People level an instrument by turning this dial at a foot of its isolation table. It carries 91 N, and turning may take 20 N of finger force at most. Thread friction is 94 N mm.

Datum: the face where the spring seat's 36.2 mm foot rests. The seat lifts off by up to 5 mm. A knurled brass screw head, 16 mm across, lies from 0 to 4 mm below the datum and must be held fast.

The fixed base is underneath. Its greased track ring, 22 to 27 mm across, carries the dial at 2.5 mm below the datum. Its middle, 37 mm across, reaches to 4.5 below, and its 67 mm rim to 7 below. Do not overhang the rim.

Under overload a housing lands on the datum face, in a ring 48 to 56 mm across. Inside that ring, anything up to 3 mm high and 42 mm across is clear.

Dry hands, alcohol wipes, 8,000 a year.

Track friction is 91 N x 0.15 x 12.2 mm = 167 N mm. With the thread that makes 261 N mm, or 8 N at a 33 mm radius. So the dial can be as wide as the base allows, and no wider.

It is ABS, moulded round the screw head. The body is 61 mm across, wider than the ring where the housing lands. Seven lobes, 10 mm wide, reach 66 mm and give fingers a hold. At 6.5 mm high it clears the base's rim by 0.5 mm.

The underside is cored to leave 2.5 mm walls, and the track carries that web. A hub, 21 mm across and 4 mm deep, leaves 2.5 mm of plastic round the head. It fits inside the track and clears the base's middle by 0.5 mm.

A collar, 41 mm outside with a 37.5 mm bore, stands 3 mm high round the seat's foot, within the clear space.

CAD program (CadQuery, mm):

```python
"""Dial. Lobed grip with a collar round the seat's foot, moulded round the screw's head; its face is at z = 0."""

from math import asin, cos, pi, radians, sin, tan
import cadquery as cq

WALL = 2.5
DRAFT, BLEND = 1, 0.6
DIAL_D = 61
DIAL_H = 6.5
LOBES, LOBE_D, LOBE_W, LOBE_R = 7, 66, 10, 1
COLLAR_D, COLLAR_H = 41, 3
COLLAR_BORE, HUB_D = 37.5, 21
HEAD_D, HEAD_H = 16, 4
KEY_W, KEY_DEPTH = 1.5, 0.75  # grooves that the plastic fills


def lean(height):
    """How far a drafted wall leans over its height."""
    return height * tan(radians(DRAFT))


def drafted_ring(outer, inner, height):
    slope = lean(height)
    return (
        cq.Workplane("XZ")
        .polyline(
            [
                (inner / 2, 0),
                (outer / 2, 0),
                (outer / 2 - slope, height),
                (inner / 2 + slope, height),
            ]
        )
        .close()
        .revolve(360, (0, 0, 0), (0, 1, 0))
        .faces(">Z")
        .edges()
        .fillet(BLEND)
    )


def turned(point, angle):
    x, y = point
    return (x * cos(angle) - y * sin(angle), x * sin(angle) + y * cos(angle))


def outline(inset, height):
    """The drafted body's rounded outline at a height above the underside."""
    slope = lean(height)
    side = LOBE_W / 2 - inset
    tip_r, root_r = LOBE_D / 2 - inset, DIAL_D / 2 - inset
    # directions of the centres of the corner rounds
    tip = asin((side - LOBE_R) / (tip_r - LOBE_R))
    root = asin((side + LOBE_R) / (root_r + LOBE_R))
    flank = [
        ((root_r - slope) * cos(root), (root_r - slope) * sin(root)),
        ((root_r + LOBE_R) * cos(root), side - slope),
        ((tip_r - LOBE_R) * cos(tip), side - slope),
        ((tip_r - slope) * cos(tip), (tip_r - slope) * sin(tip)),
    ]
    lobe = [(x, -y) for x, y in flank] + flank[::-1]
    step = 2 * pi / LOBES

    wp = cq.Workplane("XY", origin=(0, 0, height - DIAL_H))
    wp = wp.moveTo(*turned(lobe[-1], pi - step))
    for i in range(LOBES):
        angle = pi + i * step
        p = [turned(point, angle) for point in lobe]
        wp = (
            wp.threePointArc(turned((root_r - slope, 0), angle - step / 2), p[0])
            .tangentArcPoint(p[1], relative=False)
            .lineTo(*p[2])
            .tangentArcPoint(p[3], relative=False)
            .tangentArcPoint(p[4], relative=False)
            .tangentArcPoint(p[5], relative=False)
            .lineTo(*p[6])
            .tangentArcPoint(p[7], relative=False)
        )
    return wp.wire().val()


def lobed(inset):
    """The dial's drafted body, or the room inside it."""
    body = cq.Solid.makeLoft([outline(inset, 0), outline(inset, DIAL_H - inset)], True)
    return cq.Workplane(obj=body).faces(">Z").edges().fillet(BLEND)


dial = lobed(0).cut(lobed(WALL))

# hub
dial = dial.union(cq.Workplane("XY").circle(HUB_D / 2).extrude(-HEAD_H))
dial = (
    dial.edges("%CIRCLE")
    .filter(
        lambda e: abs(e.radius() - HUB_D / 2) < 0.001
        and abs(e.Center().z + WALL) < 0.001
    )
    .fillet(BLEND)
)

dial = dial.union(drafted_ring(COLLAR_D, COLLAR_BORE, COLLAR_H))

# the screw's knurled head, with its groove
groove = (
    cq.Workplane("XY", origin=(0, 0, -(HEAD_H + KEY_W) / 2))
    .circle(HEAD_D / 2)
    .circle(HEAD_D / 2 - KEY_DEPTH)
    .extrude(KEY_W)
)
head = cq.Workplane("XY").circle(HEAD_D / 2).extrude(-HEAD_H).cut(groove)

result = dial.cut(head)
```
